- **Job:** closes one end of a fighting robot's frame, and holds a wheel's gearmotor and the guide of a safety bolt. Two a year.
- **Datum:** the wheel axle's line; heights are below it, widths from the centre plane.
- **Frame:** a 40 mm square beam on the datum. Two side rails butt on the inner face, 66 to 76 out and 9 to 39 down. Under each rail a 4 mm brace, 71.6 to 75.6 out, runs 100 inward along the rail and down the plate's inner face from 39 to 239.
- **Gearmotor, 7.8 kg:** output axis nominally 207.5 down, pilot 50 mm. Four M8 screws: ±25 at 90 above the output, ±46 at 22 below it.
- **Chain:** the output must move 2 mm up and 12 mm down to fit and tension it. Pull up to 2.9 kN, toward the axle.
- **Safety bolt:** 16 mm, 335 down, in a guide 22 mm across.
- **Room:** side walls 76 out; nothing beyond 400 down.
- Weight is scarce, and shocks are heavy.

All holes and edges lie in one plane, so a flat laser-cut plate does it: 6 mm S355, welded to beam, rails and braces. It can't do without the braces. The motor's weight hangs some 80 mm inboard, and beside the upper window only 67 mm of plate is left. Alone, that would yield at 143 N m, which is a shock of little over 20 g.

Chain tension comes from moving the motor. The pilot runs in a slot 50.6 mm wide and the four screws in 9 mm slots, all with 14 mm of travel. That covers the 2 up and 12 down without a separate tensioner.

The beam drops into a notch 40.8 mm wide and open at the top, with 0.4 mm a side for fitting before welding. The plate is 151.2 mm wide, just inside the walls, down to 255 mm. From there it tapers to a tail that ends at 354 and carries the safety bolt's guide. The hole there is 17 mm, so the guide steers the bolt and the plate doesn't.

Two windows and a cross slot of 112 by 28 mm take out about 0.4 kg. They leave at least 9 mm of steel beside the motor's slots.

The model, in CadQuery:

```python
"""End bulkhead. Carries the gearmotor, which slides in slots to tension the chain, and on its tail the lock socket."""

import cadquery as cq

CLEAR = {3: 3.4, 4: 4.5, 5: 5.5, 6: 6.6, 8: 9, 10: 11, 14: 15.5}  # clearance holes
LOCK_R = 335
LOCK_BORE = 16
INSIDE = 76  # walls' inner faces from the middle
RAIL_U = -24
BEAM = 40
RAIL_H = 30
PLATE, WELD_GAP = 6, 0.4
END_LOW, END_TAIL = -255, (14, 19)  # the tail's half width, and its reach past the lock socket
END_WINDOWS = ((-70, 84, 44), (-284, 54, 40))  # middle, width and height
END_SLOT = (-157, 112, 28)  # likewise; behind the gearbox, to save weight
ADJUST = (-2, 12)  # the drive's travel in its slots takes up 3% of chain
CHAIN_CENTRES = 207.5  # suits 60 pitches
NOSE_D = 50
MOUNTS = ((-90, 25), (22, 46))


def mirrored(half):
    """A whole outline from its right half, which runs upward."""
    return [*half, *[(-x, y) for x, y in reversed(half)]]


MOUNT_HOLES = [(x, s * y) for x, y in MOUNTS for s in (1, -1)]
PLATE_V, BEAM_NOTCH = INSIDE - WELD_GAP, BEAM / 2 + WELD_GAP

shoulder, travel, output_u = RAIL_U + RAIL_H / 2, ADJUST[1] - ADJUST[0], -CHAIN_CENTRES - sum(ADJUST) / 2
plate = (
    cq.Workplane("XY")
    .polyline(mirrored([
        (END_TAIL[0], -LOCK_R - END_TAIL[1]), (PLATE_V, END_LOW), (PLATE_V, shoulder), (BEAM + 8, shoulder), (BEAM_NOTCH + 8, 12), (BEAM_NOTCH, 12),
        (BEAM_NOTCH, -BEAM / 2)]))
    .close()
    .extrude(PLATE)
    .edges("|Z").fillet(2.5)
)
cutouts = (
    cq.Workplane("XY")
    .pushPoints([(0, output_u)])
    .slot2D(travel + NOSE_D + 0.6, NOSE_D + 0.6, 90)
    .extrude(PLATE)
    .pushPoints([(y, output_u - x) for x, y in MOUNT_HOLES])
    .slot2D(travel + CLEAR[8], CLEAR[8], 90)
    .extrude(PLATE)
    .pushPoints([(0, END_SLOT[0])])
    .slot2D(*END_SLOT[1:])
    .extrude(PLATE)
    .pushPoints([(0, -LOCK_R)])
    .circle(LOCK_BORE / 2 + 0.5)
    .extrude(PLATE)
)
plate = plate.cut(cutouts)
for u, width, height in END_WINDOWS:
    window = cq.Workplane("XY", origin=(0, u, 0)).rect(width, height).extrude(PLATE).edges("|Z").fillet(18)
    plate = plate.cut(window)

result = plate
```
